We need one tray for the battery of an electric test aircraft: sixteen packs of 2.55 kg, each 65 mm wide, 200 mm long and 90 mm high, in four columns at 73 mm and four rows at 208 mm.

Datum: the middle of the tray's underside. It is welded onto five cross tubes, 20 mm wide, at 0, ±208 and ±416 mm lengthwise. A locating frame 300 mm wide and 840 mm long is glued inside, round the packs' feet. Over the middle of each row goes a hold-down bar with M4 screws 165 mm either side. Its flat underside presses a 10 mm foam pad on the packs, and the pad must end up 6.8 mm thick.

Frame posts leave 360 mm of width. Landings reach 2 g. The packs warm up in use and need air below and at the sides.

A folded hat section gives the floor, two walls and the flanges for the hold-down bars in one piece. I use 1.2 mm 5052-H32, which folds to a 1.5 mm inside radius and welds to the frame.

The height sets the pad's squeeze: 1.2 floor + 90 pack + 6.8 pad = 98 mm to the flange's top. The walls stand 304 mm apart inside, 2 mm clear of the locating frame each side. The flanges reach 350 mm overall, 5 mm short of the posts. Eight 5.4 mm holes in them take M4 clinch nuts, since the sheet is too thin to tap.

The tray is 852 mm long, flush with the outer faces of the end tubes. Each pack's ends lie 6 mm over the cross tubes, so the thin floor hardly bends at 2 g. That leaves room for a 36 × 150 mm slot under every pack. Eight 50 mm holes in each wall let air in from the sides.

The part in build123d (millimetres):

```python
"""Battery tray. A folded hat section, with cooling holes under and beside the packs.

y runs lengthwise from the aircraft's origin: the middle of the tray's underside is at (0, 216, 0).
"""

import math
from build123d import *

SIDES = (1, -1)  # left, right
TUBE = (20, 20, 1.5)
HALF = TUBE[0] / 2
SEAMS = (-1020, -200, 715)  # along the aircraft: a cross tube ahead of the tray, the tray's first one, and the rear posts
MID_Y = SEAMS[1]
PACK = (65, 200, 90)
PACK_GAP = 8
PACK_ROWS = 4
PACK_COLUMNS = 4
CROSS_Y = (SEAMS[0], *[MID_Y + k * (PACK[1] + PACK_GAP) for k in range(PACK_ROWS + 1)])  # a cross tube lies under each end of each pack
PACK_Y = (MID_Y + CROSS_Y[-1]) / 2
PAD_T = 10
PAD_SQUEEZE = 3.2
STRAP_L = 350
STRAP_PITCH = 330
TRAY_T, TRAY_R, TRAY_HALF, TRAY_Y, TRAY_HOLE, TRAY_SLOT = 1.2, 1.5, 152, (MID_Y - HALF, CROSS_Y[-1] + HALF), 50, (36, 150)
TRAY_H = TRAY_T + PACK[2] + PAD_T - PAD_SQUEEZE
COLUMN_X = [(k - (PACK_COLUMNS - 1) / 2) * (PACK[0] + PACK_GAP) for k in range(PACK_COLUMNS)]
ROW_Y = [PACK_Y + (k - (PACK_ROWS - 1) / 2) * (PACK[1] + PACK_GAP) for k in range(PACK_ROWS)]
CLINCH_D = 5.4


def rounded_line(corners, closed=True):
    """Lines and arcs through corners (u, v, radius)."""
    edges, ends = [], []
    for before, (u, v, radius), after in zip([corners[-1], *corners], corners, [*corners[1:], corners[0]]):
        at = Vector(u, v)
        a, b = (Vector(before[:2]) - at).normalized(), (Vector(after[:2]) - at).normalized()
        half = math.radians(a.get_angle(b)) / 2
        reach = radius / math.tan(half)
        ends.append((at + a * reach, at + (a + b).normalized() * (radius / math.sin(half) - radius), at + b * reach))
    for (start, middle, end), after in zip(ends, [*ends[1:], ends[0]]):
        if (end - start).length > 1e-6:
            edges.append(Edge.make_three_point_arc(start, middle, end))
        edges.append(Edge.make_line(end, after[0]))
    return edges if closed else edges[:-1]


def face_of(edges):
    face = Face(Wire(edges))
    return face if face.normal_at().Z > 0 else -face


def rounded(corners):
    return face_of(rounded_line(corners))


def both_sides(half):
    return [*half, *[(-u, v, r) for u, v, r in half[::-1]]]


def tray_holes():
    """Of the floor (x, y), of each wall (y, z) and of each flange (x, y)."""
    return [(x, y) for x in COLUMN_X for y in ROW_Y], [(y + side * PACK[1] / 4, TRAY_H / 2) for y in ROW_Y for side in SIDES], [(STRAP_PITCH / 2, y) for y in ROW_Y]


floor, walls, flanges = tray_holes()
lip, inner, outer = STRAP_L / 2, TRAY_R, TRAY_R + TRAY_T
under = [(TRAY_HALF + TRAY_T, 0, outer), (TRAY_HALF + TRAY_T, TRAY_H - TRAY_T, inner), (lip, TRAY_H - TRAY_T, 0)]
over = [(lip, TRAY_H, 0), (TRAY_HALF, TRAY_H, outer), (TRAY_HALF, TRAY_T, inner)]
section = Plane.XZ.offset(-TRAY_Y[1]) * rounded(both_sides([*under, *over]))
with BuildPart() as part:
    extrude(section, TRAY_Y[1] - TRAY_Y[0])
    with BuildSketch():
        with Locations(*floor):
            SlotOverall(TRAY_SLOT[1], TRAY_SLOT[0], rotation=90)
    extrude(amount=TRAY_T, mode=Mode.SUBTRACT)
    with Locations(*[Plane((0, y, z), z_dir=(1, 0, 0)) for y, z in walls]):
        Cylinder(TRAY_HOLE / 2, STRAP_L, mode=Mode.SUBTRACT)
    with Locations(*[(side * x, y, TRAY_H) for x, y in flanges for side in SIDES]):
        Cylinder(CLINCH_D / 2, 2 * TRAY_T, mode=Mode.SUBTRACT)

result = part.part
```
